When a tile saw is carried, its rolling table must stay at the front end of its rail. A catch on the rail does this.

Measure backward from the rail's front end, outward from the rail's upright face, and up from its underside.

- The table carries a 2 mm steel bracket parallel to the rail, 27.5 to 29.5 mm out. Its front edge is 67 mm back when parked.
- The bracket has a window 18 x 18 mm, from 71 to 89 mm back, centred 14 mm up.
- For the catch, the rail has two 4.5 mm through holes, 28 and 38 mm back and 14 mm up.
- The catch must engage by itself as the table rolls home, and hold 20 N when the saw is tilted.
- One finger frees it, with no more than 20 N.
- The rail's lower leg takes up the first 5 mm of height, and a table roller passes 26 mm up; stay between them.
- It lives in spray and grit. One per saw, 3,000 a year.

Catch, spring and finger tab can all be one strip. I take hard stainless 301, 0.8 x 16 mm, laser-cut and formed, with two 4.5 mm holes for M4 screws, which go through the rail into nuts. The 16 mm width leaves 1 mm above and below in the window.

From the rail the strip stands out 34 mm, runs back past the bracket, and turns in through the window with a square face. A table pulled rearward meets that face after about 3 mm. Behind it the strip slants outward, so the returning bracket lifts the nose, and the slant's end is the tab. Square corners in such thin, hard strip can cut a wet finger, so the tab's two corners are rounded to 4 mm and all cut edges are deburred.

The nose reaches about 5 mm into the window. Lifting it that far takes roughly 11 N at the tab, to be tested. At the rear screw, where the hole leaves 11.5 mm of width, that is 11 x 58 / (11.5 x 0.8² / 6) = 520 MPa, which mild steel wouldn't survive. All bends have one radius, 3.2 mm inside.

CAD program (CadQuery, mm):

```python
"""Spring clip. Its origin is its front screw, on the rail's upright face, 28 mm back and 14 mm up; x runs forward, -y outward and z up.
The nose rides into the bracket's window and holds with a square face, until the tab is pulled."""

import math

import cadquery as cq

CLIP_T = 0.8
CLIP_W = 16
CLIP_SCREW_XS = (394, 404)
CLIP_LEG = -21
CLIP_LEAF = -34.5
CLIP_CATCH = -46
CLIP_NOSE = -21
CLIP_TAB = (-68, -37)
CLIP_TAB_R = 4


def strip(points, t, radius):
    """The section of a bent strip, from the corners and radius of its middle line."""
    points = [cq.Vector(*p) for p in points]
    section = cq.Workplane("XY")
    # up the left side of the line, then back along the other
    for path in (points, points[::-1]):
        dirs = [(b - a).normalized() for a, b in zip(path, path[1:])]
        sides = [cq.Vector(-d.y, d.x) * (t / 2) for d in dirs]
        start = path[0] + sides[0]
        if path is points:
            section = section.moveTo(start.x, start.y)
        else:
            section = section.lineTo(start.x, start.y)
        for i, corner in enumerate(path[1:-1]):
            setback = radius * math.tan(dirs[i].getAngle(dirs[i + 1]) / 2)
            a = corner - dirs[i] * setback + sides[i]
            b = corner + dirs[i + 1] * setback + sides[i + 1]
            section = section.lineTo(a.x, a.y).tangentArcPoint(b.toTuple(), relative=False)
        end = path[-1] + sides[-1]
        section = section.lineTo(end.x, end.y)
    return section.close()


root = -CLIP_T / 2
line = [(5, root), (CLIP_LEG, root), (CLIP_LEG, CLIP_LEAF), (CLIP_CATCH, CLIP_LEAF), (CLIP_CATCH, CLIP_NOSE), CLIP_TAB]
clip = strip(line, CLIP_T, 4.5 * CLIP_T).extrude(CLIP_W).translate((0, 0, -CLIP_W / 2))
# the tab's corners are rounded for a wet finger; deburr all cut edges
clip = clip.faces("<X").edges("#Z").fillet(CLIP_TAB_R)

screws = (
    cq.Workplane("XZ")
    .pushPoints([(x - CLIP_SCREW_XS[1], 0) for x in CLIP_SCREW_XS])
    .circle(4.5 / 2)
    .extrude(2)
)

result = clip.cut(screws)
```
